A dust bin is lowered onto the top of a suction duct, and the joint between them leaks. Please close it.

The duct's mouth is 60 x 14 mm with 4 mm corners, and its rim is 2 mm wide. The bin's flat underside has an opening of the same size, straight above. With the bin in place, 2 mm of air remain between rim and underside. The bin comes down vertically over a floor with a window of 69.2 x 23.2 mm round the duct, and nothing but its own weight, about 3 N when full and 1.4 N when empty, holds it down.

Suction is up to 2.7 kPa. Fluff and grit go through the opening, and the bin is lifted out perhaps once a day. One per robot, so 50,000 a year.

With 3 N at most to press it, the seal has to be very soft: semi-closed-cell EPDM foam, cut from 3 mm sheet. In the 2 mm gap it is squeezed by a third, which takes up tolerances without holding the bin up.

Open-cell foam would be soft enough, but squeezed so little, its cells stay open, and air still passes through the 2 mm of foam over the rim: the leak is throttled, not closed. The EPDM foam is to be a grade that needs no more than 3 kPa to be squeezed by a third. On the rim's 295 mm² that is 0.9 N, against the 1.4 N of a bin just emptied; only 0.5 N is left, so the foam must be no stiffer. Common closed-cell sponge is over ten times as stiff and would hold the bin up.

It is a flat ring, stuck to the bin's underside, so it leaves with the bin and can be wiped. The hole matches the duct, 60 x 14 mm with the same corners, and leaves no ledge for fluff.

The ring is 3.6 mm wide. The 2 mm rim lands within that width, with 1.6 mm to spare outward. Outside it measures 67.2 x 21.2 mm, so it passes the window with 1 mm on each side and does not rub. A steel-rule die cuts outline and hole in one stroke.

The part in CadQuery (millimetres):

```python
"""Inlet seal."""

import cadquery as cq

THROAT = (-30, 30, -9, 5)
THICK = 3


def rect(x0, x1, y0, y1, r, grow=0.0):
    return (
        cq.Sketch()
        .push([((x0 + x1) / 2, (y0 + y1) / 2)])
        .rect(abs(x1 - x0) + 2 * grow, abs(y1 - y0) + 2 * grow)
        .reset()
        .vertices()
        .fillet(r + grow)
    )


# Very soft semi-closed-cell EPDM foam; 3 kPa at most squeezes it by a third
opening = cq.Workplane("XY").placeSketch(rect(*THROAT, 4)).extrude(THICK)
result = cq.Workplane("XY").placeSketch(rect(*THROAT, 4, 3.6)).extrude(THICK).cut(opening)
```
